For a hydraulic brake cylinder, design the screw that lets air out and then seals at 120 bar. Datum is the flat face of its boss. The hole is tapped M7 x 1 to 9.5 mm deep, then runs on at 6 mm diameter to a 118° drill point. A 2.5 mm passage leaves the point's centre, and its edge, 12.6 mm below the face, is the seat. The boss is aluminium. A mechanic opens the screw with a spanner and pushes a 5 mm bore hose over its end. Afterwards a rubber cap goes on: its bead has a 4.6 mm bore, is 2.3 mm wide and must catch behind a shoulder 4.5 mm below the screw's outer end. It sits in salt spray and has to come loose again after years. 40,000 a year.

A 90° cone is steeper than the 118° drill point, so it touches only the edge of the 2.5 mm passage. That narrow ring seals with little torque, which spares the aluminium thread.

Behind the cone a 5 mm nose stands free in the 6 mm hole. A 1.5 mm cross hole there meets a 2.5 mm bore from the outer end, so fluid flows once the cone lifts, and the cone itself stays solid. The M7 thread engages about 7.5 mm.

The screw is 29 mm long. Its 8 mm hexagon starts 3 mm above the boss, clear for a spanner. The 6.2 mm nipple stretches the hose, and a 5 mm neck, 2.5 mm long, holds the cap's bead.

I head it from 23MnB4 bolt steel, roll thread and neck, and drill both holes. Then it is toughened, to stand the spanner, and zinc plated against seizing.

The model, in CadQuery:

```python
"""Bleed screw. z runs outward from its tip, which lies 13.05 mm below the boss's face when shut."""

import math

import cadquery as cq

BLEED_D = 7
BLEED_HOLE = 2.5
BLEED_L, BLEED_NOSE, BLEED_HEX, BLEED_AF, BLEED_CROSS = 29, 4.5, (16, 20.5), 8, 3.2
NIPPLE_D, NECK_D, NECK = 6.2, 5, (22, 24.5)
VENT_D = 1.5

tip = BLEED_HOLE / 2 - 0.5
screw = (
    cq.Workplane("XZ")
    .polyline([
        (0, 0), (tip, 0), (NECK_D / 2, NECK_D / 2 - tip), (NECK_D / 2, BLEED_NOSE),
        (BLEED_D / 2, BLEED_NOSE + 1), (BLEED_D / 2, BLEED_HEX[1]), (NIPPLE_D / 2, BLEED_HEX[1]),
        (NIPPLE_D / 2, NECK[0]), (NECK_D / 2, NECK[0]), (NECK_D / 2, NECK[1]), (NIPPLE_D / 2, NECK[1]),
        (NIPPLE_D / 2, BLEED_L - 2), (NECK_D / 2, BLEED_L), (0, BLEED_L),
    ])
    .close()
    .revolve(360, (0, 0, 0), (0, 1, 0))
)
hexagon = (
    cq.Workplane("XY", origin=(0, 0, BLEED_HEX[0]))
    .polygon(6, BLEED_AF / math.cos(math.pi / 6))
    .extrude(BLEED_HEX[1] - BLEED_HEX[0])
)
bore = (
    cq.Workplane("XY", origin=(0, 0, BLEED_L))
    .circle(BLEED_HOLE / 2)
    .extrude(-(BLEED_L - BLEED_CROSS + 0.5))
)
vent = (
    cq.Workplane("YZ", origin=(0, 0, BLEED_CROSS))
    .circle(VENT_D / 2)
    .extrude(BLEED_D, both=True)
)

result = screw.union(hexagon).cut(bore).cut(vent)
```
